- Job: floor of a small walking robot's body, and carrier of its controller socket, servo outputs and power switch.
- Datum: midway between the two hip axes, x to the robot's left, y to the rear.
- Two hip servos, shafts down at x = ±16.25, y = 0. Cases 12 × 22.5, centred at y = 5.5. Their ears lie on top, with holes at y = −8.5 and 19.5.
- Side walls stand on top at x = ±30. Their M2.5 threads are at x = ±24.7, y = −12.8 and 25.4.
- Controller socket, surface-mounted: 57.2 long, centred at y = −21.5.
- Four RGB lamps, 5 × 5, surface-mounted in a row in front of it, at y = −30.3.
- A servo plug 7.9 × 2.7 must pass upward behind each hip servo.
- Slide switch on the left edge at y = 3.4, worked from outside.
- A 12-way harness plugs in at y = −14.
- Load: 25 N down from each wall, carried by the servos' ears.
- Dry rooms. 3,000 a year.

The piece has to be a circuit board, so I let it be the structure too: FR4, 1.6 thick, routed to 65 × 64 by the board house.

Each servo drops through an opening of 12.6 × 23.1, with 0.3 of play all round. The legs push the servos up while the walls push the board down, so the ears' screws carry the load: 17 N on the front one, which is nearer the shaft, and 8 N on the rear one. They are 2 mm tapping screws in 1.6 pilot holes.

The board bends between wall and servo: 25 N × 13.75 mm = 344 N·mm. Across the hip axis the openings leave 31 of width, which gives 26 MPa against about 300 for FR4.

Two notches in the rear edge, 8.5 wide and 6.6 deep, let the servo plugs pass without cutting their leads. The wall screws have 2.9 clearance holes. The switch, the four servo headers and the 12-way harness socket have leaded pins, which hold better against pulling and pushing by hand.

The model, in build123d:

```python
"""Deck board."""

from build123d import *

SHEET, BEND_R = 1.21, 1.21  # the side walls' aluminium sheet and its inner bend radius
BEND_OUT = BEND_R + SHEET
PCB = 1.6
M2_5_CLEAR = 2.9
SERVO_L = 22.5
SERVO_W = 12
SERVO_MID = 5.5  # from the shaft to the middle of the case
EAR_PITCH = 28
EAR_HOLES = (SERVO_MID - EAR_PITCH / 2, SERVO_MID + EAR_PITCH / 2)
HIP_X = 16.25
SHELL_REAR = 30
TAB_X = 24.7
CORNER_NECK = 4.4
LOWER_TABS = (-12.8, SHELL_REAR - BEND_OUT - CORNER_NECK / 2)
DECK_W, DECK_FRONT, DECK_REAR, DECK_R = 65, -34, 30, 4
SERVO_PLAY = 0.3  # round the case
HIP_PILOT = 1.6  # for the servos' own tapping screws
LEAD_NOTCH_W, LEAD_NOTCH_Y = 8.5, 23.4  # a servo plug passes
SWITCH_X = 30.9
SWITCH_Y = 3.4
SWITCH_TRAVEL = 4.7  # one pitch of its pins
HEADER_X, HIP_HEADER_Y, ANKLE_HEADER_Y = 7.3, 7.5, 19
HARNESS = [("VKEY", "#f08018"), ("VSW", "#f0f0f0"), *[("+5VL", "#d0281e")] * 2, *[("GND", "#202020")] * 4, *[("+5VR", "#8030a0")] * 2, ("SCL", "#e0d020"), ("SDA", "#2050c0")]
PH_WAYS = len(HARNESS)
PH_PITCH = 2
DECK_SOCKET = (0, -14, 180)
SENSOR_D = 8
SENSOR_EYES = 4.5
POST_SPAN = 53.2
POST_PIN = 1
PITCH = 2.54


def row(count, pitch, y=0.0):
    return [((k - (count - 1) / 2) * pitch, y) for k in range(count)]


LEADS = {
    "switch": (row(3, SWITCH_TRAVEL, 5.4), 1, 1.3),
    "header": (row(3, PITCH), 0.7, 1),
    "deck socket": (row(PH_WAYS, PH_PITCH), 0.5, 0.75),
    "lamp": (row(2, PITCH, 2), 0.6, 0.9),
    "trimmer": ([(-PITCH, 0), (0, PITCH), (PITCH, 0)], 0.5, 0.8),
    "sensor": (row(4, SENSOR_EYES / 2, SENSOR_D / 2 + 0.6), 0.5, 0.8),
    "microphone": (row(2, 2), 0.5, 0.8),
    "receiver": (row(3, 1.8), 0.45, 0.7),
    "light sensor": (row(2, 3.4), 0.5, 0.8),
    "posts": (row(2, POST_SPAN), POST_PIN, 1.3),
    "head socket": (row(4, PITCH), 0.7, 1),
}
SIDES = (1, -1)
ON_DECK = {
    "switch": [(SWITCH_X, SWITCH_Y, 90)],
    "header": [(s * HEADER_X, y, 90) for y in (HIP_HEADER_Y, ANKLE_HEADER_Y) for s in SIDES],
    "deck socket": [DECK_SOCKET],
}


def seat(x, y, turn, z=0.0, under=False):
    return Pos(x, y, z) * Rot(0, 0, turn) * Rot(0, 180 * under, 0)


def lead_places(name, at):
    return [tuple((seat(*at) * Pos(*lead)).position)[:2] for lead in LEADS[name][0]]


def patch(x0, x1, y0, y1, radius=0.0):
    """A rectangle between its four edges."""
    with BuildSketch(mode=Mode.PRIVATE) as sketch:
        with Locations(((x0 + x1) / 2, (y0 + y1) / 2)):
            if radius:
                RectangleRounded(abs(x1 - x0), abs(y1 - y0), radius)
            else:
                Rectangle(abs(x1 - x0), abs(y1 - y0))
    return sketch.sketch


def lead_holes(*tables):
    with BuildSketch(mode=Mode.PRIVATE) as sketch:
        for table in tables:
            for name, seats in table.items():
                with Locations([place for at in seats for place in lead_places(name, at)]):
                    Circle(LEADS[name][2] / 2)
    return sketch.sketch


DECK_SCREWS = [(s * TAB_X, y) for s in SIDES for y in LOWER_TABS]
HIP_SCREWS = [(s * HIP_X, y) for s in SIDES for y in EAR_HOLES]

with BuildPart() as deck:
    with BuildSketch() as outline:
        add(patch(-DECK_W / 2, DECK_W / 2, DECK_FRONT, DECK_REAR, DECK_R))
        with Locations([(s * HIP_X, DECK_REAR) for s in SIDES]):
            Rectangle(LEAD_NOTCH_W, 2 * (DECK_REAR - LEAD_NOTCH_Y), mode=Mode.SUBTRACT)
        fillet([v for v in outline.vertices() if abs(abs(v.X) - HIP_X) < LEAD_NOTCH_W], 1)
        with Locations([(s * HIP_X, SERVO_MID) for s in SIDES]):
            RectangleRounded(SERVO_W + 2 * SERVO_PLAY, SERVO_L + 2 * SERVO_PLAY, 1, mode=Mode.SUBTRACT)
        with Locations(DECK_SCREWS):
            Circle(M2_5_CLEAR / 2, mode=Mode.SUBTRACT)
        with Locations(HIP_SCREWS):
            Circle(HIP_PILOT / 2, mode=Mode.SUBTRACT)
        add(lead_holes(ON_DECK), mode=Mode.SUBTRACT)
    extrude(amount=PCB)

result = deck.part
```
